A small demonstration motor hangs from this single upright, with its propeller in front and its coils behind. Air is drawn forward past it, and students look through it.

Heights are from the shaft's axis.
- Base: top face 72 mm below; 8 mm thick; two slots 10.4 x 8.6, 44 apart.
- Motor: its front plate lies against the upright's rear face, 24 mm in radius and 26.5 at the screws. Three M2.5 screws sit at 23 mm radius, one straight up.
- Shaft: 3 mm, turning, passes through.
- Two gussets behind, up to 8.4 thick, 11 mm to each side of centre. Each supports the upright to 28 mm above the base, has a toe 6 high and 8 long that enters the upright at the base, and takes an M3 screw 10 above the base.
- Load: a bending moment of 1.8 Nm just above the gussets.
- 1,000 a year, with no moulding tool.

Clear 8 mm acrylic, laser cut, keeps the view open and needs no tool. The screw holes are drilled in a jig.

The shape follows the load. At the top it repeats the motor plate's outline, a disc with a lobe at each screw. Below that a leg only 32 mm wide lets the air past. Its section modulus is 32 x 8²/6 = 341 mm³, so 1.8 Nm gives about 5 MPa, half of what I allow acrylic. The foot widens to 60 mm, which makes room for two 10 mm tabs at 44 mm pitch outside the gussets. The corners between leg and foot are rounded to 4 mm.

Two notches at the bottom edge, 8.6 wide and 6.2 high, take the gussets' toes, with a 3.4 mm screw hole above each. The shaft passes through an 8 mm hole, 2.5 mm clear all round.

The part in CadQuery (millimetres):

```python
"""Upright."""

import math

import cadquery as cq

thick = 8
slot_play = 0.4
thick_slot = thick + 0.6
clear_m25 = 2.9
clear_m3 = 3.4
foot_h = 13
deck_z = foot_h + thick
axis_z = 93
plate_r = 24
lobe_r = 3.5
spacer_r = 23
shaft_hole = 8
leg_w, leg_z, skirt_w, skirt_z = 32, 44, 60, 36
upright_tab, upright_tab_pitch = 10, 44
gusset_y = 11
toe_h = 6
gusset_screw_z = 10


def head():
    """A disc with a lobe for each frame screw."""
    lobes = cq.Workplane("XY").polarArray(spacer_r, 90, 360, 3).circle(lobe_r).extrude(thick)
    return (
        cq.Workplane("XY")
        .circle(plate_r)
        .extrude(thick)
        .union(lobes)
        .edges("|Z")
        .filter(
            lambda e: abs(math.hypot(e.Center().x, e.Center().y) - plate_r) < 0.01
            and abs(e.Center().y) > 1
        )
        .fillet(4)
    )


deck, skirt, leg = (z - axis_z for z in (deck_z, skirt_z, leg_z))

tabs = (
    cq.Workplane("XY")
    .pushPoints([(x, deck - thick / 2) for x in (-upright_tab_pitch / 2, upright_tab_pitch / 2)])
    .rect(upright_tab, thick)
    .extrude(thick)
)

upright = (
    cq.Workplane("XY")
    .polyline(
        [
            (leg_w / 2, 0),
            (leg_w / 2, leg),
            (skirt_w / 2, skirt),
            (skirt_w / 2, deck),
            (-skirt_w / 2, deck),
            (-skirt_w / 2, skirt),
            (-leg_w / 2, leg),
            (-leg_w / 2, 0),
        ]
    )
    .close()
    .extrude(thick)
    .edges("|Z")
    .filter(lambda e: skirt - 0.01 < e.Center().y < leg + 0.01)
    .fillet(4)
    .union(head())
    .union(tabs)
)

upright = (
    upright.pushPoints([(-gusset_y, deck), (gusset_y, deck)])
    .rect(thick_slot, 2 * toe_h + slot_play)
    .cutThruAll()
)
upright = upright.pushPoints([(0, 0)]).circle(shaft_hole / 2).cutThruAll()
upright = upright.polarArray(spacer_r, 90, 360, 3).circle(clear_m25 / 2).cutThruAll()
upright = (
    upright.pushPoints([(-gusset_y, deck + gusset_screw_z), (gusset_y, deck + gusset_screw_z)])
    .circle(clear_m3 / 2)
    .cutThruAll()
)

result = upright
```
